When a ball-guided table is slid off its base, the loaded row of balls falls out. Stop that, without touching anything while the table is on the base.

Measure outward from the stage's centreline. The balls are 2.5 mm in diameter with their centres at 20.75 mm. More than half of each ball stands out of the table toward the centre. On the base, a slot 1 mm high at the root of the groove is free from 18.65 mm to the balls.

The table carries a plastic cap at each end, and the caps' outer faces are 73.6 mm apart. Each face has a cross slot, 0.47 mm high and 0.5 mm deep, level with the balls' centres and straight out to 24 mm. A plate already covers it when the balls and then their keeper go in, from the centre outward.

The load is only the row's own weight, about 1.5 g. Greased. Two per stage, 600 a year.

There is just room for a thin wire. Between the balls' surface at 19.5 mm and the slot's root at 18.65 mm there is 0.85 mm. A 0.5 mm wire centred at 19.15 mm leaves 0.1 mm to the balls and 0.25 mm to the root, with 0.25 mm above and below.

It is stainless 304, straightened and bent in one plane. The long run has a hook at each end, 73.1 mm apart between centres, so the hooks lie flush in the caps' outer faces. Each hook reaches 4.85 mm outward, to the end of the straight slot. The hooks slide outward into the slots, behind the plates. The slot is 0.03 mm tighter than the wire, and this grip alone keeps it from sliding back toward the centre, as the plates stop it only endwise. With so little to hold, no fastener is needed.

The bends have a 0.75 mm centreline radius, one and a half wire diameters. With 1.5 g to hold, strength does not matter; straightness does, because of the 0.1 mm gap.

The part in OpenSCAD (millimetres):

```openscad
// Retaining wire. Its long run lies on the x axis, which is 19.15 mm out from the stage's centreline; its hooks point outward, toward +y.

$fn = 96;

RACE_Y = 20.75;
WAY_W = 2.7;
// the wire that keeps a loaded row in the table off the base: its size, bends and hooks
KEEPER_D = 0.5;
KEEPER_R = 0.75;
KEEPER_HOOK_Y = 24;
KEEPER_Y = RACE_Y - WAY_W / 2 - KEEPER_D / 2;
TABLE_L = 60;
CAP_L = 6.8;
KEEPER_X = TABLE_L / 2 + CAP_L - KEEPER_D / 2;
KEEPER_HOOK = KEEPER_HOOK_Y - KEEPER_Y;

eps = 0.005;

module hook() {
    // bend
    translate([KEEPER_X - KEEPER_R, KEEPER_R, 0])
        rotate([0, 0, -90])
            rotate_extrude(angle = 90)
                translate([KEEPER_R, 0])
                    circle(d = KEEPER_D);
    // straight end
    translate([KEEPER_X, KEEPER_R - eps, 0])
        rotate([-90, 0, 0])
            cylinder(d = KEEPER_D, h = KEEPER_HOOK - KEEPER_R + eps);
}

module wire() {
    union() {
        // long run
        rotate([0, 90, 0])
            cylinder(d = KEEPER_D, h = 2 * (KEEPER_X - KEEPER_R + eps), center = true);
        hook();
        mirror([1, 0, 0]) hook();
    }
}

wire();
```
